- Driven axle for one wheel of a rail cart. It also carries the reducer, which sits on it.
- Datum: the wheel's middle, plus outward.
- Wheel: bore 90, hub ±60, key 25 x 14 x 100.
- Two bearings, 80 x 140 x 33, with inner faces at +101 and -103, each held by an M80 x 2 nut 18 thick. A loose sleeve fills +60 to +101.
- Seal lips run on diameter 100 at -85 to -97, and on diameter 75 at -163 to -173.
- Reducer: hollow shaft, bore 65, 260 long, centred at -428, key 18 x 11 x 200.
- Coupling: bore 55, 85 long, inner end at -643.5, key 16 x 10 x 70.
- Loads: 61 kN on the wheel; 2,080 N m peak, which may all leave through the coupling; 5.6 kN across the axle at the reducer.

Everything inboard goes on from the inner end, so the diameters fall that way: 80, 75, 65, 55. The wheel comes from the outer end and stops against a 100 mm collar. The collar also locates the inner bearing and gives the larger seal its running surface.

The wheel load makes 3.6 kN m between the bearings. Even with the keyway's 9 mm taken off the 90 mm seat, that is 69 MPa. The reducer's overhang gives about 40 MPa near the inner nut. When its 5.6 kN presses down, it also adds 0.9 kN m at the wheel, and the seat then bears 4.5 kN m, or 86 MPa. All the torque through the 55 mm end, reckoned at 49 mm net, gives 90 MPa in shear. Quenched and tempered 42CrMo4 takes this with room for shocks.

It is turned from bar, 798.5 mm long, and the seats are ground between centres. Reliefs at the shoulders let the grinding wheel run out. The three keyways lie in line, so they are milled in one setting. Each bearing seat ends 2 mm short of the ring, so the nut clamps the ring and not the shoulder.

CAD program (CadQuery, mm):

```python
"""Half axle."""

import math
import cadquery as cq

GAUGE = 1435
RAIL_HEAD = 51
TRACK = (GAUGE + RAIL_HEAD) / 2
RIB_PITCH = 315
HUB_HALF = 60
WHEEL_BORE, WHEEL_PRESS = 90, 0.08  # H7/s6
WHEEL_KEY = (25, 14, 100, 9, 5.4)  # DIN 6885 A: width, height, length, depth in the shaft and in the hub
EDGE = 1.5  # chamfers on shafts and the wheel
BEARING_D = 80
BEARING_W = 33
BEARING_PRESS = 0.02  # m6
BEARING_Z, FLOAT = 101, 2  # the located bearing's inner face; the other one floats this far each way
HUB_SEAL, AXLE_SEAL = (100, 120, 12), (75, 100, 10)  # DIN 3760 A
COLLAR_D, SHANK_D = HUB_SEAL[0], AXLE_SEAL[0]
SHORT = 2  # a seat ends this far inside what is clamped on it
THREAD_L = 23
UNDERCUT, THREAD_RELIEF, SHOULDER_R = (0.4, 4, 15), (1.5, 6, 30), 1.2  # DIN 509 E and DIN 76: depth, width, ramp angle
HOLLOW_BORE = 65
HOLLOW_HALF = 130
HOLLOW_PLAY = 0.03
DRIVE_X = -RIB_PITCH  # the reducer's middle, from the cart's middle; AXLE_KEY_Z is the same place from the wheel's
AXLE_KEY, AXLE_KEY_Z = (18, 11, 200, 7, 4.4), -TRACK - DRIVE_X
HOLLOW_SEAT = (AXLE_KEY_Z - HOLLOW_HALF - 0.5, AXLE_KEY_Z + HOLLOW_HALF + 0.5)
COUPLING_BORE = 55
COUPLING_PRESS = 0.04
COUPLING_L = 85
COUPLING_KEY = (16, 10, 70, 6, 4.3)
HALF_TIP = HOLLOW_SEAT[0] - COUPLING_L
OUTER_SEAT = BEARING_Z + BEARING_W - SHORT
INNER_SEAT = -OUTER_SEAT - FLOAT
STUB_STEPS = [
    (BEARING_D, INNER_SEAT - THREAD_L, INNER_SEAT, THREAD_RELIEF),
    (BEARING_D + BEARING_PRESS, INNER_SEAT, -BEARING_Z - FLOAT, UNDERCUT),
    (COLLAR_D, -BEARING_Z - FLOAT, -HUB_HALF, None),
    (WHEEL_BORE + WHEEL_PRESS, -HUB_HALF, HUB_HALF - SHORT, UNDERCUT),
    (BEARING_D + BEARING_PRESS, HUB_HALF - SHORT, OUTER_SEAT, UNDERCUT),
    (BEARING_D, OUTER_SEAT, OUTER_SEAT + THREAD_L, THREAD_RELIEF),
]
HALF_STEPS = [  # the left driven axle passes right through the reducer, and carries it
    (COUPLING_BORE + COUPLING_PRESS, HALF_TIP, HOLLOW_SEAT[0], UNDERCUT),
    (HOLLOW_BORE - HOLLOW_PLAY, *HOLLOW_SEAT, UNDERCUT),
    (SHANK_D, HOLLOW_SEAT[1], INNER_SEAT - THREAD_L, UNDERCUT),
    *STUB_STEPS,
]
STUB_KEYS = [(WHEEL_KEY, WHEEL_BORE, 0)]
HALF_KEYS = [*STUB_KEYS, (AXLE_KEY, HOLLOW_BORE, AXLE_KEY_Z), (COUPLING_KEY, COUPLING_BORE, HALF_TIP + COUPLING_L / 2)]


def tan(angle):
    return math.tan(math.radians(angle))


def axle_profile(steps):
    """Half section of a stepped axle: every step has a lead-in toward its end and a relief at its shoulder."""
    section = cq.Workplane("XZ").moveTo(0, steps[0][1])
    for d, start, end, relief in steps:
        r = d / 2
        shoulder, free, way = (start, end, 1) if end > 0 else (end, start, -1)
        bearing_seat = free in (INNER_SEAT, OUTER_SEAT)
        lead = 0.3 if bearing_seat else EDGE
        # from the free end to the shoulder
        points = [(r - lead, free), (r, free - way * lead)]
        if relief:
            depth, width, ramp = relief
            floor = r - depth
            sag = SHOULDER_R * (1 - math.sqrt(0.5))
            arc_mid = (floor + sag, shoulder + way * sag)
            arc_end = (floor + SHOULDER_R, shoulder)
            points += [
                (r, shoulder + way * width),
                (floor, shoulder + way * (width - depth / tan(ramp))),
                (floor, shoulder + way * SHOULDER_R),
            ]
        else:
            points += [(r, shoulder + way * EDGE), (r - EDGE, shoulder)]

        if way > 0:
            points.reverse()
            if relief:
                section = section.lineTo(*arc_end).threePointArc(arc_mid, points.pop(0))
        for point in points:
            section = section.lineTo(*point)
        if way < 0 and relief:
            section = section.threePointArc(arc_mid, arc_end)
    return section.lineTo(0, steps[-1][2]).close()


def keyway(key, d, z):
    """The room of a key in a shaft of diameter d along z; it lies toward +x."""
    wide, high, long, depth, _ = key
    return (
        cq.Workplane("YZ")
        .workplane(offset=d / 2 - depth)
        .center(0, z)
        .slot2D(long, wide, 90)
        .extrude(high)
    )


steps = HALF_STEPS
keys = HALF_KEYS

shaft = axle_profile(steps).revolve(360, (0, 0, 0), (0, 1, 0))
for key, d, z in keys:
    shaft = shaft.cut(keyway(key, d, z))

result = shaft
```
